- Insulates and locates the connections on a row of eight battery cells. Flame-retardant; 10,000 a year; tools stop at 500 mm.
- Datum: middle of the row, on the cells' tops, y along it. Cells every 51.4; poles 16 across, 2.6 high, at x = ±48.5; vents 26 x 16 at x = 0.
- Bars 25 x 2 join neighbouring poles, alternately at -x and +x, starting at -x.
- At y = ±179.9, bars 25 wide run from the +x poles to x = 78, with M6 studs at x = 69, tightened to 5 N·m. The bars are welded to the poles, which must not feel this.
- A sleeved link, 21 wide, leaves over the +x edge at y = 179.9, on top of that bar.
- End plates start at y = ±206.8, their tops 4 below datum; each carries 8 mm spacers at x = ±12.
- A hold-down bar 44 wide presses along the middle.
- A flat cover lies at z = 20, with 2.9 tapping screws at x = ±72, y = 0 and ±197.

So many walls and openings in one insulating piece call for moulding. PC-ABS V0 is flame-retardant, and at 162 x 430 mm the part stays inside the tool limit.

A 2 mm plate lies on the cells, below the bars. It has 18 mm holes for the poles and 28 x 22 windows for the vents. The rim rises to 20 mm, open only for the link and the hold-down bar. Walls 1.6 thick and 11 high stand between neighbouring bars and beside the hold-down bar, so a dropped tool is less likely to bridge two cells.

Each end bar lies in a nest: two ribs with 0.1 mm play a side keep it from turning far, and a seat level with the pole takes the push. A tongue, 15.8 wide, fits between the spacers at each end and passes any turning load on the ribs to the end plates. The ribs alone would not spare the poles: 5 N·m bends a welded bar by only 0.01 mm at the ribs, so they touch it only once the pole has turned by about 0.2°. So the nut driver has a reaction arm, which holds the lug or link on each stud against the full 5 N·m, and the torque closes within the tool. With a friction of 0.14 on all faces, the nut clamps with 4.3 kN and its thread turns the stud with 2.5 N·m; the clamped lug or link can hold the bar against 3.2 N·m, so none of it is left for the pole. If the arm slips off, the pole does feel the nut, and the ribs only keep it from turning far.

The six screw bosses are cored from below, to keep thick plastic from sinking. Everything draws straight up or down.

CAD program (FreeCAD, mm):

```python
"""Left busbar carrier."""

import math
import FreeCAD as App
import Part
from FreeCAD import Vector

CELL_T = 50
POLE_OFF = 48.5
POLE_D = 16
POLE_H = 2.6
VENT_L = 26
VENT_W = 16
CELL_COUNT = 8
PAD = 1.4
CELL_PITCH = CELL_T + PAD
CELL_Y = [(k - (CELL_COUNT - 1) / 2) * CELL_PITCH for k in range(CELL_COUNT)]
PAD_Y = [(k - CELL_COUNT / 2) * CELL_PITCH for k in range(CELL_COUNT + 1)]
END_LINER = 0.5
LINER_R = 2
ROW_HALF = PAD_Y[-1] + PAD / 2 + END_LINER  # to the end plates
END_T = 8
END_SCREWS = [(-12, END_T / 2), (12, END_T / 2)]
BAR_W = 25
BAR_T = 2
NEST_X, NEST_SEAT_X, NEST_H, NEST_PLAY = 52, 60, POLE_H + BAR_T - 0.3, 0.1  # two ribs keep a terminal bar from turning far, and a seat takes its push
CARRIER_HALF, CARRIER_L, CARRIER_T, CARRIER_H, DRAFT = 81, 2 * ROW_HALF - 1, 2, 20, 1
BARRIER_T, BARRIER_H, BARRIER_X = 1.6, 11, (25, 63)
POLE_WINDOW, VENT_WINDOW, CUTOUT_R = POLE_D + 2, (VENT_L + 2, VENT_W + 6), 4
CARRIER_ROOT_R, BOSS_X, BOSS_Y = 0.6, 72, 197
CARRIER_BOSSES = [(x, y) for x in (-BOSS_X, BOSS_X) for y in (-BOSS_Y, 0, BOSS_Y)]
BOSS_D, BOSS_HOLE, BOSS_CORE, BOSS_CORE_H, PIN_DRAFT, SHUT_OFF_DRAFT = 6.5, 2.4, 3.6, 10.5, 0.6, 3
HOLD_L = 2 * (ROW_HALF + END_T)
HOLD_SPACER_D = 8
CARRIER_KEY = math.dist(*END_SCREWS) - HOLD_SPACER_D - 2 * NEST_PLAY  # a tongue between the spacers ties the carrier to each end plate
LINK_W = 20
SLEEVE_T = 0.5
LINK_WAY = (LINK_W + 6, CARRIER_H - POLE_H - BAR_T + SLEEVE_T)  # through the carrier's rim: wide, deep
UP = Vector(0, 0, 1)


def span(x0, x1, y0, y1, r):
    """A rounded rectangle between its edges."""
    corners = [(x1 - r, y1 - r, 0), (x0 + r, y1 - r, 90), (x0 + r, y0 + r, 180), (x1 - r, y0 + r, 270)]
    arcs = [Part.makeCircle(r, Vector(x, y, 0), UP, a, a + 90) for x, y, a in corners]
    edges = []
    for arc, following in zip(arcs, arcs[1:] + arcs[:1]):
        edges += [arc, Part.makeLine(arc.valueAt(arc.LastParameter), following.valueAt(following.FirstParameter))]
    return Part.Face(Part.Wire(edges))


def wedge(x0, x1, y0, y1, height, dx, dy):
    """A block on the plate whose sides lean in by dx and dy at the top."""
    block = Part.makeWedge(x0, 0, -y1, dy - y1, x0 + dx, x1, height, -y0, -y0 - dy, x1 - dx)
    block.rotate(Vector(0, 0, 0), Vector(1, 0, 0), 90)
    block.translate(Vector(0, 0, CARRIER_T))
    return block


def drafted_span(x0, x1, y0, y1, height, r=0, angle=DRAFT):
    """A drafted block on the plate; a negative angle widens it upwards."""
    x0, x1 = sorted((x0, x1))
    d = height * math.tan(math.radians(angle))
    if not r:
        return wedge(x0, x1, y0, y1, height, d, d)
    parts = [wedge(x0 + r, x1 - r, y0, y1, height, 0, d)]
    for x, y, a in [(x1 - r, y1 - r, 0), (x0 + r, y1 - r, 90), (x0 + r, y0 + r, 180), (x1 - r, y0 + r, 270)]:
        corner = Part.makeCone(r, r - d, height, Vector(x, y, CARRIER_T), UP, 90)
        corner.rotate(Vector(x, y, 0), UP, a)
        parts.append(corner)
    return wedge(x0, x1, y0 + r, y1 - r, height, d, 0).multiFuse(parts).removeSplitter()


def drafted(radius, length, angle=DRAFT):
    """The radius at the far end of a moulded pin or hole."""
    return radius - length * math.tan(math.radians(angle))


link_y = CELL_Y[-1]

half, wall, nest = CARRIER_L / 2, CARRIER_T, BAR_W / 2 + NEST_PLAY
inner, outer = BARRIER_X

plate = Part.makeBox(2 * CARRIER_HALF, CARRIER_L, wall, Vector(-CARRIER_HALF, -half, 0))
key = span(-CARRIER_KEY / 2, CARRIER_KEY / 2, -HOLD_L / 2, HOLD_L / 2, LINER_R).extrude(Vector(0, 0, wall))
carrier = plate.fuse(key).removeSplitter()

walls = []
for s in (-1, 1):
    # rim
    rim = drafted_span(s * (inner - wall / 2), s * CARRIER_HALF, -half, half, CARRIER_H - wall)
    pocket = drafted_span(0, s * (CARRIER_HALF - wall), wall - half, half - wall, CARRIER_H - wall, 2 * CARRIER_ROOT_R, -DRAFT)
    walls.append(rim.cut(pocket))
    # beside the hold-down bar and between the cell bars
    barriers = drafted_span(s * (inner - BARRIER_T / 2), s * outer, wall / 2 - half, half - wall / 2, BARRIER_H - wall)
    ribs = PAD_Y[1:-1:2] if s > 0 else PAD_Y[2:-1:2]
    for y0, y1 in zip([-CARRIER_L] + ribs, ribs + [CARRIER_L]):
        bay = drafted_span(s * (inner + BARRIER_T / 2), s * CARRIER_HALF, y0 + BARRIER_T / 2, y1 - BARRIER_T / 2,
                           BARRIER_H - wall, 2 * CARRIER_ROOT_R, -DRAFT)
        barriers = barriers.cut(bay)
    walls.append(barriers)
# a nest for each terminal bar
for y in (CELL_Y[0], CELL_Y[-1]):
    for y0 in (y - nest - wall, y + nest):
        walls.append(drafted_span(NEST_X, CARRIER_HALF - wall / 2, y0, y0 + wall, NEST_H - wall))
for x, y in CARRIER_BOSSES:
    walls.append(Part.makeCone(BOSS_D / 2, drafted(BOSS_D / 2, CARRIER_H - wall), CARRIER_H - wall, Vector(x, y, wall)))
carrier = carrier.multiFuse(walls).removeSplitter()

# the roots of all walls and bosses, without the plate's outline
roots = [
    e for e in carrier.Edges
    if all(abs(v.Z - wall) < 1e-4 for v in e.Vertexes)
    and abs(e.CenterOfMass.x) < CARRIER_HALF - 0.1
    and abs(e.CenterOfMass.y) < half - 0.1
]
carrier = carrier.makeFillet(CARRIER_ROOT_R, roots)

# windows for the poles and vents
windows = [Part.makeCylinder(POLE_WINDOW / 2, wall, Vector(s * POLE_OFF, y, 0)) for s in (-1, 1) for y in CELL_Y]
vent_x, vent_y = VENT_WINDOW[0] / 2, VENT_WINDOW[1] / 2
for y in CELL_Y:
    windows.append(span(-vent_x, vent_x, y - vent_y, y + vent_y, CUTOUT_R).extrude(Vector(0, 0, wall)))
carrier = carrier.cut(windows)

# the nests' seats, level with the poles
seats = [
    drafted_span(NEST_SEAT_X, CARRIER_HALF - wall / 2, y - nest - wall / 2, y + nest + wall / 2, POLE_H - wall)
    for y in (CELL_Y[0], CELL_Y[-1])
]
carrier = carrier.multiFuse(seats).removeSplitter()

hole_h = CARRIER_H - BOSS_CORE_H
carrier = carrier.cut([
    Part.makeCone(drafted(BOSS_HOLE / 2, hole_h, PIN_DRAFT), BOSS_HOLE / 2, hole_h, Vector(x, y, BOSS_CORE_H))
    for x, y in CARRIER_BOSSES
])
# cored from below
carrier = carrier.cut([
    Part.makeCone(BOSS_CORE / 2, drafted(BOSS_CORE / 2, BOSS_CORE_H), BOSS_CORE_H, Vector(x, y, 0))
    for x, y in CARRIER_BOSSES
])

link_wide, link_deep = LINK_WAY
link_top = link_wide / 2
link_foot = drafted(link_top, link_deep, SHUT_OFF_DRAFT)
link_way = Part.Face(Part.makePolygon([
    Vector(CARRIER_HALF, link_y - link_top, CARRIER_H),
    Vector(CARRIER_HALF, link_y - link_foot, CARRIER_H - link_deep),
    Vector(CARRIER_HALF, link_y + link_foot, CARRIER_H - link_deep),
    Vector(CARRIER_HALF, link_y + link_top, CARRIER_H),
    Vector(CARRIER_HALF, link_y - link_top, CARRIER_H),
])).extrude(Vector(-wall, 0, 0))
carrier = carrier.cut(link_way)

result = carrier
Part.show(result)
```
